A zeroing pin, 11.97 mm across and 55 mm long under a 16 mm head, is pushed by hand through the swinging bracket of a positioner and into a fixed slot behind it. This part guides it in an 18 mm H7 hole through the bracket's 10 mm plate; the slot begins 10 mm behind the plate, and the two must pass each other as the bracket swings. Side play must stay near 0.03 mm over years of use in a dusty welding cell, and the firm builds 60 positioners a year.

The pin must not cock before it meets the slot, so the guide reaches as far back as it can. A 16 mm body fills the 10 mm plate and stands 6 mm out behind, which leaves 4 mm to the slot. With the 3 mm head the bush is 19 mm long.

The bore is 12 mm, for 0.03 mm of play, with a 1.5 mm chamfer at the mouth to catch the pin. The body is ground to 18.04 mm and pressed in. In the H7 hole that is a press of 0.022 to 0.04 mm, which closes the bore within the plate by up to 0.025 mm and would leave the pin hardly any play, so the bore is honed back to 12 mm once the bush is in. A 22 mm head stops it at the right depth and takes the push of the pin's head.

Bearing steel 100Cr6 is turned, hardened and ground, since a soft bore would wear and lose the zero. A small relief under the head lets the grinding wheel run out.

The part in build123d (millimetres):

```python
"""Pin bush."""

from math import hypot
from build123d import *

LEAD_IN = 0.5                   # chamfer at bores and spigots
BUSH_PRESS = 0.04
PIN_D = 12
BUSH_HEAD_D, BUSH_HEAD_L, BUSH_MOUTH = 22, 3, 1.5
BUSH_D = 18
BUSH_RELIEF_R = 0.5
TAB_BUSH_L = 19


def chamfered(corners):
    """A closed section from corners (r, z) or (r, z, chamfer)."""
    points = []
    for k, (r, z, *size) in enumerate(corners):
        if not size:
            points.append((r, z))
            continue
        for other in (corners[k - 1], corners[(k + 1) % len(corners)]):
            run = hypot(other[0] - r, other[1] - z)
            points.append((r + (other[0] - r) * size[0] / run, z + (other[1] - z) * size[0] / run))
    return points


def half_section(corners):
    """The section of a round piece, ready to revolve about z."""
    with BuildSketch(Plane.XZ) as sketch:
        Polygon(*chamfered(corners), align=None)
    return sketch.sketch


length = TAB_BUSH_L

body_r, head_r = (BUSH_D + BUSH_PRESS) / 2, BUSH_HEAD_D / 2
with BuildPart() as bush:
    revolve(half_section([(body_r, -length, LEAD_IN), (body_r, -BUSH_HEAD_L), (head_r, -BUSH_HEAD_L), (head_r, 0, LEAD_IN),
                          (PIN_D / 2, 0, BUSH_MOUTH), (PIN_D / 2, -length)]), Axis.Z)
    with Locations((0, 0, -BUSH_HEAD_L - BUSH_RELIEF_R)):
        Torus(body_r, BUSH_RELIEF_R, mode=Mode.SUBTRACT)

result = bush.part
```
